This is the stiff back of a padded holder that keeps a paralysed user's knee from buckling forward. Taking the middle of the holder's front as datum, the padding is a U open to the rear, 136 mm wide outside, 121 mm deep and 158 mm high, 10 mm thick, with 46 mm outer corner radii; the part is let flush into its outside. A steel block 40 mm wide and 22 mm high joins the front at the datum and carries the holder on its arm. The knee pushes forward with up to 400 N. The rear edges lie beside the user's leg, under cloth. Make 400 a year for dry indoor use.

A U of constant section is a flat strip with two bends, so I laser-cut it from 2 mm sheet and roll it, with no tool to pay for at this number. The outside follows the padding: 136 mm wide with 46 mm corners. That leaves a flat of 44 mm in front, just enough to seat and weld the 40 mm block.

The worst case is a knee that bears only at the sides. Each half, 200 N, then acts 38 mm outside the block: 7.6 N m. A strip 90 mm high and 2 mm thick has 60 mm³, so it sees 127 MPa on average. The stress is higher beside the block, which is only 22 mm high, so I take S355 and leave that spot to a proof test.

The steel needn't reach as far as the padding. I stop it at 68 mm deep and 90 mm high, so soft edges project all round it. The rear corners are rounded to 20 mm, because they would otherwise cut into foam and cloth beside the leg. Powder coat protects it.

The model, in OpenSCAD:

```openscad
// Knee shell. x runs rearward and z up from the lower edge, so the middle of the holder's front lies at z = 45.

$fn = 192;
eps = 0.1;

SHEET = 2;
KNEE_W = 136;
KNEE_R = 46;
SHELL_T = SHEET;
SHELL_H = 90;
SHELL_DEPTH = 68;
END_R = 20;

// The outline of the knee, inset under the outside of the shell and open to the rear at depth.
module knee_outline(inset, depth) {
    side = KNEE_W / 2 - inset;
    hull() {
        for (s = [-1, 1])
            translate([KNEE_R, s * (KNEE_W / 2 - KNEE_R)])
                circle(r = KNEE_R - inset);
        translate([KNEE_R, -side])
            square([depth - KNEE_R, 2 * side]);
    }
}

// A layer of the holder, whose outside lies inset under the outside of the shell.
module knee_band(inset, thickness, depth) {
    difference() {
        knee_outline(inset, depth);
        knee_outline(inset + thickness, depth + eps);
    }
}

// The shell seen from the side, with its rear corners rounded.
module side_profile() {
    hull() {
        translate([-eps, 0])
            square([eps, SHELL_H]);
        for (z = [END_R, SHELL_H - END_R])
            translate([SHELL_DEPTH - END_R, z])
                circle(r = END_R);
    }
}

intersection() {
    translate([0, 0, -eps])
        linear_extrude(height = SHELL_H + 2 * eps)
            knee_band(0, SHELL_T, SHELL_DEPTH + eps);
    rotate([90, 0, 0])
        linear_extrude(height = KNEE_W + 2 * eps, center = true)
            side_profile();
}
```
